The stirring head of a lab machine is a 6 mm plate that hangs forward from a sliding carriage. It needs stiffening along both sides of the carriage; this is the stiffener, two per machine, 160 a year.

Measure x forward from the column's axis and z up from the plate. The carriage's side has M5 threads at x = −27 and 17, z = 15. A sheet cover lies 8 mm outside that side, and the same screws go through it. The plate has 4.5 mm holes under the stiffener at x = 58, 141, 211 and 276, with screws from below. A guard crosses overhead at z = 32.

Each side carries 92 N, acting at x = 181. The shafts under the plate reach 300 mm down and should stay upright within a few tenths of a millimetre at their ends. Dry, under a hood.

Tilt decides this part, not strength. The gap to the cover fixes the thickness at 8 mm, so height is what I can choose, and stiffness grows with its cube. At 30 mm it just passes under the guard.

Taken alone from the carriage's front screw at x = 17, the bar tilts 92 × 164² / (2 × 69,000 × 18,000) = 0.001 rad at the load, or 0.3 mm at the shafts' ends. The plate below helps further. A bar half as high would tilt eight times as much.

The weakest section is at the first plate screw: 92 × 123 = 11,300 N mm on about 710 mm³ is 16 MPa.

So it's a 321 mm length of 6061-T6 flat bar, sawn, drilled and tapped in a jig. Two 5.5 mm side holes sit at mid-height, where bending stress is least. Four M4 threads, 12 mm deep, enter from below.

CAD program (build123d, mm):

```python
"""Rib. Here x = 0 lies 186 mm forward of the column's axis; only RIB_SIDE_X is measured from the axis itself."""

from typing import NamedTuple
from build123d import *

UP = (0, 0, 1)
LEFT = (0, -1, 0)
LOW = (Align.CENTER, Align.CENTER, Align.MIN)
PITCH = {3: 0.5, 4: 0.7, 5: 0.8, 6: 1, 8: 1.25}  # ISO 261 coarse threads
CLEAR = {3: 3.4, 4: 4.5, 5: 5.5, 6: 6.6, 8: 9}  # ISO 273 clearance holes
CORE = {3: 2.5, 4: 3.3, 5: 4.2, 6: 5, 8: 6.8}  # tap drills
COLUMN_X = -186
RIB_REAR, RIB_FRONT, RIB_T, RIB_H, RIB_SIDE_X, RIB_FOOT_X = -221, 100, 8, 30, (-27, 17), (-128, -45, 25, 90)


class Bore(NamedTuple):
    """A drilled hole: its mouth, its direction, the drill and the depth at full diameter, and what follows the drill."""
    at: tuple
    along: tuple
    d: float
    depth: float
    through: bool = True
    tap: float = 0
    tap_depth: float = 0
    pitch: float = 0
    sink: float = 0
    ream: float = 0
    flat: bool = False


def clearance(at, along, size, depth, sunk=False):
    return Bore(at, along, CLEAR[size], depth, sink=2.24 * size * sunk)  # countersunk to ISO 10642


def tapped(at, along, size, depth):
    return Bore(at, along, CORE[size], depth + 3 * PITCH[size], False, size, depth)


def holes(bores):
    """The room that drills, taps, reamers and countersinks leave."""
    rooms = []
    for b in bores:
        wide, end = b.tap or b.ream or b.d, b.depth + 0.5 * b.through
        step = end if b.through else b.tap_depth or (end - 1 if b.ream else end)
        wall = [(b.sink, -0.5), (b.sink, 0), (wide, (b.sink - wide) / 2)] if b.sink else [(wide, -0.5)]
        wall += [(wide, step)] + ([(b.d, step), (b.d, end)] if step < end else [])
        tip = end if b.through or b.flat else end + 0.3 * b.d
        outline = Wire.make_polygon([(0, 0, -0.5), *((d / 2, 0, z) for d, z in wall), (0, 0, tip)])
        rooms.append(facing(b.at, b.along) * Solid.revolve(Face(outline), 360, Axis.Z))
    return rooms


def facing(at, way):
    return Plane(tuple(at), z_dir=tuple(way)).location


RIB_BORES = [*(tapped((x, 0, 0), UP, 4, 12) for x in RIB_FOOT_X), *(clearance((COLUMN_X + x, RIB_T / 2, RIB_H / 2), LEFT, 5, RIB_T) for x in RIB_SIDE_X)]

with BuildPart() as part:
    with Locations(((RIB_REAR + RIB_FRONT) / 2, 0)):
        Box(RIB_FRONT - RIB_REAR, RIB_T, RIB_H, align=LOW)
    add(holes(RIB_BORES), mode=Mode.SUBTRACT)

result = part.part
```
